This piece lengthens a robot's forearm. It rolls 200° either way with the forearm, on a hollow gear at its rear, and carries the wrist's fork at its front.

Datum: the roll axis at the front face; z to the rear, x across, y up.
- Fork: four M5 screws at (±50.5, ±19) and 5 mm pins at (±50.5, 0).
- Gear: bears at z = 87.5, centred on 70 mm, with 16 M3 screws on a 62 mm circle, put in from the front.
- Its shaft's bearing, 42 mm outside and free to slide, takes 9 mm in front of that with its spring.
- Cable sleeve: 20 mm, with a 37 mm flange at z = 73 and four M3 screws on a 30 mm circle.
- A 15 mm harness needs room inside for a loop that takes up the roll.
- Everything stays within 80 mm of the axis.
- Peak loads: 55 N m of roll, 178 N m of bending.
- 800 a year, for dry rooms.

The harness loop wants a wide room, so the spacer is a hollow octagon, 122 mm wide and 117 mm high, with 6 mm walls. Its corners stay within 70 mm of the axis, 10 mm inside the limit. I cast it in sand in A356, with a core that comes out through the front.

At the rear a 7 mm wall carries the gear. Sixteen M3 screws share the roll torque: 55 / (16 × 0.031) = 111 N each. Gear pilot, bearing seat and sleeve seat are bored from the same side, so they share one axis. The sleeve's flange sits on a boss inside, milled through the front opening.

At the front, blocks in both side walls take the fork's screws, with 11.5 mm of thread. Bending of 178 N m over their 38 mm of height pulls two of them with 178 / (2 × 0.038) = 2.3 kN each. A raised band, 13 mm wide, runs round this end. A dip across the top, 5 mm deep, cuts it back to 3 mm there.

The model, in build123d:

```python
"""Forearm spacer. The origin is the wrist's centre, on the roll axis (J4), 211 mm in front of the front face; X runs to the rear, Y across, Z up."""

import functools
import math
from collections import namedtuple
from build123d import *

def polar(r, degrees, centre=(0, 0)):
    return centre[0] + r * math.cos(math.radians(degrees)), centre[1] + r * math.sin(math.radians(degrees))


def circle_of(count, diameter, start=0, centre=(0, 0)):
    return [polar(diameter / 2, start + 360 * k / count, centre) for k in range(count)]


def grid(xs, ys):
    return [(x, y) for x in xs for y in ys]


FOREARM = 400
DRAFT = 0.02  # 1.15 degrees, outside
STOCK = 2  # on faces that are machined
WALL = 6  # links
J2_CHEEK = 72
ARM_HALF = 70
J3_CHEEK = ARM_HALF
OCTAGON = (61, 58.5, 33, 31)  # half width, half height, half of the top flat, half of the side flat
SPACER_REAR, FORK_ROOT = 300.5, 211  # from the wrist centre
SPACER_LAND = (13, 0.6)  # the band round the spacer's front end: wide, proud
J5_CHEEK = 35
Gear = namedtuple("Gear", "size ratio outside ring spline_d spline long cup ring_holes spline_holes m cord bore grams")
GEARS = {  # hat-type strain wave units with a cross roller bearing: the ring is on the flexspline's side
    1: Gear(40, 80, 170, 38, 135, 14, 56, 101, circle_of(12, 158, 15), circle_of(16, 122, 180)[1:], 6, 2, 46, 5400),
    2: Gear(32, 80, 142, 24, 110, 14, 42, 81, circle_of(12, 132, 15), circle_of(16, 100, 11.25), 5, 2, 20, 2950),
    3: Gear(25, 80, 110, 21, 85, 10, 34, 62, circle_of(12, 102, 15), circle_of(16, 77, 11.25), 4, 1.5, 14, 1310),
    4: Gear(20, 50, 90, 19, 70, 8, 29, 50, circle_of(12, 84, 15), circle_of(16, 62, 11.25), 3, 1, 21, 890),
    5: Gear(20, 80, 90, 12, 70, 6, 19, 50, circle_of(8, 84, 22.5), circle_of(12, 62, 15), 3, 0, 6, 520)}  # of the flat series
SPLINE_AT = {1: -199, 2: J2_CHEEK + 2.5, 3: J3_CHEEK + 3, 4: 101.5, 5: J5_CHEEK}  # each circular spline's face, along its joint
BEARINGS = {"684": (4, 9, 4), "688": (8, 16, 5), "6900": (10, 22, 6), "6001": (12, 28, 8), "6002": (15, 32, 9), "6003": (17, 35, 10),
            "6806": (30, 42, 7), "6808": (40, 52, 7), "6810": (50, 65, 7), "6812": (60, 78, 10), "6816": (80, 100, 10)}  # sealed, with C3 clearance for their press fits
TIGHT = 0.01
SLIP = 0.03
WARM_FIT, TIGHTEST = 0.0005, 0.03  # of a steel ring's diameter, but no more than N7 gives: pressed so tight, it still holds when its aluminium seat is 40 to 50 K warmer


def corners(*points):
    """The circles (x, y, r) that round the corners (x, y, r) of a counter-clockwise polygon; r is negative in a hollow."""
    circles = []
    for before, (x, y, r), after in zip((points[-1], *points), points, (*points[1:], points[0])):
        u, v = (Vector(p[0] - x, p[1] - y).normalized() for p in (before, after))
        centre = Vector(x, y) + (u + v) * (r / u.cross(v).length)
        circles.append((centre.X, centre.Y, math.copysign(r, v.cross(u).Z)))
    return circles


def oblong(x0, x1, y0, y1, r):
    return corners((x0, y0, r), (x1, y0, r), (x1, y1, r), (x0, y1, r))


def outline_arcs(circles, grow=0.0, least=0.6):
    """The arcs (start, middle, end, centre, radius) of a band laid counter-clockwise round circles (x, y, r), grown by so much all round."""
    normals = [math.degrees(math.atan2(b[1] - a[1], b[0] - a[0]) - math.acos((a[2] - b[2]) / math.dist(a[:2], b[:2])))
               for a, b in zip(circles, (*circles[1:], circles[0]))]
    arcs = []
    for (x, y, r), enter, leave in zip(circles, (normals[-1], *normals), normals):
        sweep = (leave - enter) % 360 if r > 0 else -((enter - leave) % 360)
        size = math.copysign(max((r + grow) * math.copysign(1, r), least), r)
        centre = polar((r + grow - size) / math.cos(math.radians(sweep / 2)), enter + sweep / 2, (x, y)) if abs(size - r - grow) > 1e-9 else (x, y)
        arcs.append((*[polar(size, enter + sweep * f, centre) for f in (0, 0.5, 1)], centre, size or r))
    return arcs


def outline(circles, grow=0.0, least=0.6):
    """The face inside that band."""
    if len(circles) == 1:
        (x, y, r), = circles
        return Face(Wire.make_circle(r + grow, Plane((x, y, 0))))
    arcs, edges = outline_arcs(circles, grow, least), []
    for arc, following in zip(arcs, (*arcs[1:], arcs[0])):
        edges += [Edge.make_three_point_arc(*arc[:3]), Edge.make_line(arc[2], following[0])]
    return Face(Wire(edges))


def prism(circles, plane, *levels, edge=0):
    """An outline carried through levels (height, growth) over a plane; edge rounds the last level's rim."""
    solid = Solid.make_loft([plane.offset(z) * outline(circles, grow).outer_wire() for z, grow in levels], ruled=True)
    return solid.fillet(edge, solid.faces().sort_by(Axis(plane.origin, plane.z_dir * (levels[-1][0] - levels[0][0])))[-1].edges()) if edge else solid


def straight(circles, plane, z0, z1, grow=0.0):
    return Solid.extrude(plane.offset(z0) * outline(circles, grow), plane.z_dir * (z1 - z0))


def parted(circles, half, grow=0.0, edge=0, plane=Plane.XZ):
    """Widest at the parting plane, with draft to both sides; the outline holds half way out."""
    lean = DRAFT * half / 2
    solid = prism(circles, plane, (-half, grow - lean), (0, grow + lean), (half, grow - lean))
    ends = solid.faces().sort_by(Axis(plane.origin, plane.z_dir))
    return solid.fillet(edge, ends[0].edges() + ends[-1].edges()) if edge else solid


def turned(points, plane=Plane.XY):
    """A section (r, z) revolved about the plane's z."""
    section = Face(Wire.make_polygon([plane.from_local_coords((r, 0, z)) for r, z in points]))
    return Solid.revolve(section, 360, Axis(plane.origin, plane.z_dir))


def rod(d, plane, z0, z1, at=(0, 0)):
    return Solid.make_cylinder(d / 2, abs(z1 - z0), Plane(plane.from_local_coords((*at, min(z0, z1))), plane.x_dir, plane.z_dir))


def brick(x0, x1, y0, y1, z0, z1, plane=Plane.XY):
    return Solid.make_box(abs(x1 - x0), abs(y1 - y0), abs(z1 - z0), Plane(plane.from_local_coords((min(x0, x1), min(y0, y1), min(z0, z1))), plane.x_dir, plane.z_dir))


def flipped(plane):
    return Plane(plane.origin, plane.x_dir, -plane.z_dir)


REARWARD = Plane((0, 0, 0), (0, 1, 0), (1, 0, 0))  # x across the arm, y up, z to the rear
FORWARD = Plane((0, 0, 0), (0, -1, 0), (-1, 0, 0))
Cut = namedtuple("Cut", "kind name plane at d depth more pitch", defaults=(None,))
PITCH = {2.5: 0.45, 3: 0.5, 4: 0.7, 5: 0.8, 6: 1.0, 8: 1.25, 10: 1.5, 12: 1.75}
CLEARANCE = {2.5: 2.9, 3: 3.4, 4: 4.5, 5: 5.5, 6: 6.6, 8: 9, 12: 13.5}
LEAD_IN, BORING_HEAD = 0.5, 100
POINT = 0.5 / math.tan(math.radians(70))  # a 140 degree drill's point, for each mm of diameter


def face(name, plane, within=None, high=8, cutter=20):
    """The plane is milled flat: all over, or within an outline."""
    return Cut("face", name, plane, within, cutter, high, None)


def bore(name, plane, d, depth, at=(0, 0), fit=True):
    """A round seat with a flat floor. A fit is H7, and has a lead-in."""
    return Cut("bore", name, plane, [at], d, depth, fit)


def drilled(name, plane, at, d, depth):
    return Cut("drill", name, plane, at, d, depth, None)


def reamed(name, plane, at, d, depth):
    return Cut("ream", name, plane, at, d, depth, None)


def tapped(name, plane, at, m, depth, through=False, fine=None):
    pitch = fine or PITCH[m]
    return Cut("tap", name, plane, at, m, depth + (2 * pitch + 0.2) * through, depth, pitch)


def spotted(name, plane, at, d, high):
    """Flat seats for screw heads, on the plane."""
    return Cut("spot", name, plane, at, d, high, None)


def pilot(cut):
    """Diameter and full depth of the drill that goes before a tap or a reamer."""
    if cut.kind == "tap":
        return round((cut.d - cut.pitch) * 20) / 20, cut.depth + 1.5 * cut.pitch + 0.3
    return (cut.d - 0.2, cut.depth + 0.7) if cut.kind == "ream" else (cut.d, cut.depth)


def removed(cut):
    """The solids that a feature takes away."""
    r, depth = cut.d / 2, cut.depth
    if cut.kind == "face":
        return [straight(cut.at, cut.plane, 0, depth) if cut.at else brick(-700, 700, -700, 700, 0, depth, cut.plane)]
    if cut.kind == "journal":
        section = [(r, 0), (cut.more / 2, 0), (cut.more / 2, depth + 4), (r - LEAD_IN, depth + 4), (r - LEAD_IN, depth), (r, depth - LEAD_IN)]
    elif cut.kind == "lead-in":
        section = [(0, -2 * depth), (r - depth, -2 * depth), (r + depth, 0), (0, 0)]
    elif cut.kind in ("bore", "line bore"):
        section = [(0, -depth), (r, -depth), *([(r, -LEAD_IN), (r + LEAD_IN, 0)] if cut.more else [(r, 0)]), (0, 0)]
    elif cut.kind == "undercut":
        section = [(0, -depth - cut.more), (r, -depth - cut.more), (r, -depth), (0, -depth)]
    elif cut.kind == "spot":
        section = [(0, 0), (r, 0), (r, depth), (0, depth)]
    else:
        d, deep = pilot(cut)
        section = [(0, -deep - POINT * d), (d / 2, -deep), *([(d / 2, -depth), (r, -depth)] if d < cut.d else []), (r, 0.5), (0, 0.5)]
    tool = turned(section)
    return [tool.moved(cut.plane.location * Pos(x, y)) for x, y in cut.at]


def machine(cuts):
    """Cuts the part being built, feature by feature in the list's order; a group of holes is one feature."""
    for cut in cuts:
        add(removed(cut), mode=Mode.SUBTRACT, clean=False)


def octagon(r=14):
    wide, high, top, side = OCTAGON
    return corners(*[(x, y, r) for x, y in ((wide, -side), (wide, side), (top, high), (-top, high), (-wide, side), (-wide, -side), (-top, -high), (top, -high))])


def octagon_bar(plane, z0, z1, grow=0.0):
    """The forearm's section, its top and bottom crowned for draft."""
    crown = parted(oblong(-400, 400, -OCTAGON[1] + 0.3, OCTAGON[1] - 0.3, 5), OCTAGON[0] + 2, grow - 0.4, plane=Plane(plane.origin, (1, 0, 0), (0, -1, 0)))
    return straight(octagon(), plane, z0, z1, grow) & crown


@functools.cache
def spacer_skin():
    with BuildPart() as skin:
        add(octagon_bar(REARWARD, FORK_ROOT - 9, SPACER_REAR + 9))
        add(octagon_bar(REARWARD, FORK_ROOT - 9, FORK_ROOT + SPACER_LAND[0], SPACER_LAND[1]))
        add(parted(oblong(FORK_ROOT - STOCK, SPACER_REAR + STOCK, -90, 90, 2), 70), mode=Mode.INTERSECT)
        add(prism([(245, OCTAGON[1] + 85, 90)], Plane.XZ, (-60, 1.2), (0, 0), (60, 1.2)), mode=Mode.SUBTRACT)  # a dip across the top, 5 deep
    return skin.part


def seat_of(bearing, sliding=False):
    """Of a shaft's two bearings one may have to slide in its seat, so that heat and tolerances don't jam them."""
    outside = BEARINGS[bearing][1]
    return min(outside + SLIP / 2, BORING_HEAD) if sliding else outside - min(max(TIGHT, round(WARM_FIT * outside, 2)), TIGHTEST)


def cored(outer, *cores):
    with BuildPart() as casting:
        add(outer)
        for sand, _ in cores:
            add(sand, mode=Mode.SUBTRACT)
    return casting.part


def upright_print(r, z0, z1, plane=Plane.XY):
    """A round core that lies in the parting; its ends are crowned for draft."""
    return rod(2 * r, plane, z0 - 5, z1 + 5) & parted(oblong(-r - 5, r + 5, z0, z1, 1), r + 2, plane=Plane(plane.origin, plane.z_dir.cross(Vector(0, -1, 0)), (0, -1, 0)))


J4_OUT = FORWARD.offset(-FOREARM)  # J4's plane, as the forearm sees it
SPACER_WALL, SPACER_BOSS = 7, 116  # under the gear's screws; the sleeve's seat, along J4
FORK_SCREWS, FORK_DOWELS = grid((-50.5, 50.5), (-19, 19)), grid((-50.5, 50.5), [0])
J4_SLEEVE_SCREWS = circle_of(4, 30, 45)


def spacer_outer():
    return spacer_skin()


@functools.cache
def spacer_cores():
    wall = FOREARM - SPLINE_AT[4] - SPACER_WALL - 1.5
    prints = [upright_print(8, FORK_ROOT + 50, SPACER_REAR + 25, REARWARD), parted(oblong(FORK_ROOT - 35, FORK_ROOT + 20, -44, 44, 3), 42, edge=2)]
    with BuildPart() as core:
        add(straight(octagon(), REARWARD, FORK_ROOT + 8, wall, -WALL))
        add(prism([(245, OCTAGON[1] + 85, 90 + WALL)], Plane.XZ, (-60, 1.2), (0, 0), (60, 1.2)), mode=Mode.SUBTRACT)
        for s in (-1, 1):
            add(straight(oblong(*sorted((s * 44, s * 70)), -27, 27, 6), REARWARD, FORK_ROOT, FORK_ROOT + 17), mode=Mode.SUBTRACT)
        add(turned([(0, SPACER_BOSS + STOCK), (23, SPACER_BOSS + STOCK), (26, SPLINE_AT[4]), (0, SPLINE_AT[4])], J4_OUT), mode=Mode.SUBTRACT)
        add(prints)
    return [(core.part, prints)]


SPACER_CUTS = [
    face("rear face", REARWARD.offset(SPACER_REAR)), bore("gear pilot", REARWARD.offset(SPACER_REAR), GEARS[4].spline_d, SPACER_REAR - FOREARM + SPLINE_AT[4]),
    bore("bearing seat", flipped(J4_OUT.offset(SPLINE_AT[4])), seat_of("6806", sliding=True), 9), bore("sleeve seat", flipped(J4_OUT.offset(SPLINE_AT[4] + 9)), 20, 8.5),
    drilled("gear screws", flipped(J4_OUT.offset(SPLINE_AT[4])), GEARS[4].spline_holes, CLEARANCE[3], SPACER_WALL + 3), tapped("sleeve screws", flipped(J4_OUT.offset(SPLINE_AT[4] + 9)), J4_SLEEVE_SCREWS, 3, 7.5, True),
    face("front face", FORWARD.offset(-FORK_ROOT)), face("sleeve boss", J4_OUT.offset(SPACER_BOSS), [(0, 0, 25)], 4),
    spotted("gear screw seats", J4_OUT.offset(SPLINE_AT[4] + SPACER_WALL), GEARS[4].spline_holes, 7, 4),
    tapped("fork screws", FORWARD.offset(-FORK_ROOT), FORK_SCREWS, 5, 11.5), reamed("dowels", FORWARD.offset(-FORK_ROOT), FORK_DOWELS, 5, 7)]

with BuildPart() as spacer:
    add(cored(spacer_outer(), *spacer_cores()))
    machine(SPACER_CUTS)

result = spacer.part
```
